A surgical arm's cradle rolls through 90° on this shaft at the rear of its base. Positions are measured from the front face of the cradle's cheek.

1. Cheek: aluminium, 15 mm thick, 25 mm bore, with an 8 × 7 × 14 mm round-ended key. An M6 set screw meets the shaft at 7.5 mm, 90° from the key.
2. Two angular-contact bearings, 20 × 42 × 12 mm, from 25 to 49 mm.
3. Toothed sector, 20 mm bore, from 49 to 64 mm, on a square-ended 6 × 6 × 14 mm key in line with the first.
4. Encoder ring, 20 mm bore, from 64 to 70 mm, then a KM4 locknut (M20 × 1, 6 mm wide) that clamps the row. Medium threadlocker holds the nut, not a tab washer.
5. Nine cables pass along the axis in a sleeve 11 mm outside.
6. Torque: 38 N m rated, 50 peak, 103 when the brake holds.
7. Ten a year.

The cables decide this shaft: an 11 mm bore through a 20 mm journal leaves only 1.5 mm under the sector's 3 mm deep keyseat. Counting just that inner ring, 14 by 11 mm, the brake's 103 N m gives 309 MPa of shear. That calls for quenched and tempered 42CrMo4 rather than a free-cutting stainless.

It is turned, 77 mm long. The front is 25.04 mm for a press fit in the cheek. A 28 mm collar from 15 to 25 mm sets the bearings' place, and the locknut pulls everything against it. The journal is 19.99 mm, so bearings, sector and ring slide on. A 2 mm relief ends the M20 × 1 thread cleanly.

The sector's keyseat is milled with round ends. It is therefore 20 mm long for a 14 mm square key, and runs 2.5 mm under the rear bearing. A shallow spot takes the set screw's tip. Both bore mouths have a 1 mm chamfer.

The model, in build123d:

```python
"""Roll shaft. Hollow for the cables; its end has an M20 x 1 thread for a KM4 locknut"""

import math
from build123d import *

LEAD = 0.5
RUN = 0.02  # half of this is taken off the journal's diameter, for a sliding fit
PRESS = 0.04  # added to a shaft for a press fit
REAR_Y = 146
ROLL_BEARING = (20, 42, 12)
CHEEK_T = 15
CHEEK_YS = (-277, 97)  # front faces
STUB_D = 25
ROLL_BORE = 11
GEAR_T = 8
SHAFT_SPOT = (6.2, 1.5)  # diameter and depth, for a set screw's tip
SECTOR_HUB = 7
RING_T = 6
NUT_T = 6
KEY_L, CHEEK_KEY, SECTOR_KEY = 14, (8, 7, 4), (6, 6, 3)  # width, height, depth in the shaft
CUT = Mode.SUBTRACT


def frame(origin, z_dir, x_dir=None):
    return Location(Plane(origin, x_dir=x_dir, z_dir=z_dir))


def section(points):
    """Half of a turned piece, from (radius, z) corners."""
    with BuildSketch(Plane.XZ) as half:
        Polygon(*points, align=None)
    return half.sketch


def hole(*steps, point=False):
    """A stepped hole from z = 0 down. A step is (diameter, depth) or (diameter, depth, lead-in)."""
    corners, top = [(0, 0)], 0
    for d, depth, *lead in steps:
        corners += [(d / 2 + lead[0], -top), (d / 2, -top - lead[0])] if lead else [(d / 2, -top)]
        corners.append((d / 2, -depth))
        top = depth
    corners.append((0, -top - (d / 2 * math.tan(math.radians(20)) if point else 0)))
    with BuildPart() as bore:
        revolve(section(corners), Axis.Z)
    return bore.part


PIN_RELIEF, RELIEF_DEEP = 2, 0.7  # behind the fine threads
ROLL_SEAT = REAR_Y - 2 * ROLL_BEARING[2] - CHEEK_YS[1]  # stations along the roll shaft, from the cheek's front
ROLL_SECTOR = REAR_Y - CHEEK_YS[1]
ROLL_NUT = ROLL_SECTOR + SECTOR_HUB + GEAR_T + RING_T
ROLL_LENGTH = ROLL_NUT + NUT_T + 1
ROLL_KEYS = ((CHEEK_T / 2 + 0.3, STUB_D, CHEEK_KEY, KEY_L), (ROLL_SECTOR + (SECTOR_HUB + GEAR_T) / 2, ROLL_BEARING[0], SECTOR_KEY, KEY_L + SECTOR_KEY[0]))

s, r, b, end = (STUB_D + PRESS) / 2, (ROLL_BEARING[0] - RUN / 2) / 2, ROLL_BORE / 2, ROLL_LENGTH
with BuildPart() as shaft:
    revolve(section([(b + 1, 0), (s - LEAD, 0), (s, LEAD), (s, CHEEK_T), (14, CHEEK_T), (14, ROLL_SEAT), (r, ROLL_SEAT), (r, ROLL_NUT - PIN_RELIEF), (r - RELIEF_DEEP, ROLL_NUT - PIN_RELIEF),
                     (r - RELIEF_DEEP, ROLL_NUT), (r, ROLL_NUT), (r, end - RELIEF_DEEP), (r - RELIEF_DEEP, end), (b + 1, end), (b, end - 1), (b, 1)]), Axis.Z)
    for z, d, (width, _, deep), length in ROLL_KEYS:
        with BuildSketch(Plane((d / 2 - deep, 0, z), x_dir=(0, 0, 1), z_dir=(1, 0, 0))):
            SlotOverall(length, width)
        extrude(amount=5, mode=CUT)
    with Locations(frame((0, s, CHEEK_T / 2), (0, 1, 0))):
        add(hole(SHAFT_SPOT), mode=CUT)

result = shaft.part
```
